One post design has to serve two places between the floor plate and roof plate of a small aircraft: two at the nose and two at the tail. With 500 aircraft a year that makes 2,000.

Heights are from the floor plate's top face, in mm.
- Roof plate: underside at 48.5, with a 3.2 hole on the axis.
- Floor plate: a round recess 1 deep, 5.1 across at the nose and 7.1 across at the tail.
- An M3 screw from below and one from above, each reaching up to 8 into the post.
- Nose: a slit plastic sleeve, 4.9 in bore and 41.2 high, pushes on from below and grips the post. It must not carry the roof.
- Tail: a 4.2 thick cable is tied to the post at a height of 31.
- Load: 13 N of compression at most. Dry, outdoors.

Two recess sizes and one part number suggest a post with a different diameter at each end. The shank is 5 mm and the head 7 mm. At the nose the shank stands in the floor; at the tail the post is turned over and stands on its head.

The length is 48.5 + 1 = 49.5 mm. The head is 7 mm long, so at the nose it begins 41.5 mm above the floor and leaves 0.3 mm over the sleeve. The shank is plain and chamfered at its end, so the sleeve slides on and grips anywhere along it.

It is turned from 6061-T6 bar, and the head is knurled to give the fingers a hold while the screws are driven. Its 7 mm is the size over the knurl: knurling raises the metal, and the recess at the tail leaves only 0.1 mm, so the head is turned undersize first. Both ends are tapped M3 for 10 mm. That leaves a 1 mm wall in the shank, ample for 13 N.

The part in CadQuery (millimetres):

```python
"""Long post, as it stands at the nose: z = 0 is the shank's end, 1 mm below the floor plate's top face.
The shank is plain, so that the plastic sleeve pushes on, under a head whose knurl is not drawn."""

import math
import cadquery as cq

ARM_T = 6
ARM_SINK = 1.5
PLATE_T = 3
LEAD_IN = 0.3
SHORT_POST = 41                                 # a shorter post beside this one, between its shoulders; it sets the roof plate's height
POST_SINK = 1
POST_D = 5
POST_END_D = 7
POST_KNURL = 7
POST_THREAD, POST_DRILLED = 10, 12.5
BUTTON_H = 1.65                                 # the aircraft rests on its M3 button heads
Z_BOTTOM = BUTTON_H
Z_FLOOR = Z_BOTTOM + PLATE_T
Z_ARM = Z_FLOOR - ARM_SINK
Z_MOTOR = Z_ARM + ARM_T
Z_DECK = Z_MOTOR + PLATE_T
Z_TOP = Z_DECK + SHORT_POST
LONG_POST = Z_TOP - Z_FLOOR + POST_SINK


def section(points):
    """Half the section of a round piece, from (radius, z) points."""
    return cq.Workplane("XZ").polyline(points).close()


def tapped(d, pitch, thread, drilled):
    """Half the section of a blind tapped hole that runs up from z = 0, with the drill's point."""
    core = (d - pitch) / 2
    return section([(0, 0), (d / 2, 0), (d / 2, thread), (core, thread), (core, drilled), (0, drilled + core / math.tan(math.radians(59)))])


def post(length, outside):
    """A turned post, tapped M3 at both ends."""
    body = section([(0, 0), *outside, (0, length)]).revolve(360, (0, 0, 0), (0, 1, 0))
    hole = tapped(3, 0.5, POST_THREAD, POST_DRILLED).revolve(360, (0, 0, 0), (0, 1, 0))
    return body.cut(hole).cut(hole.mirror("XY", (0, 0, length / 2)))


head, r, big = LONG_POST - POST_KNURL, POST_D / 2, POST_END_D / 2

result = post(LONG_POST, [(r - LEAD_IN, 0), (r, LEAD_IN), (r, head), (big, head), (big, LONG_POST - LEAD_IN), (big - LEAD_IN, LONG_POST)])
```
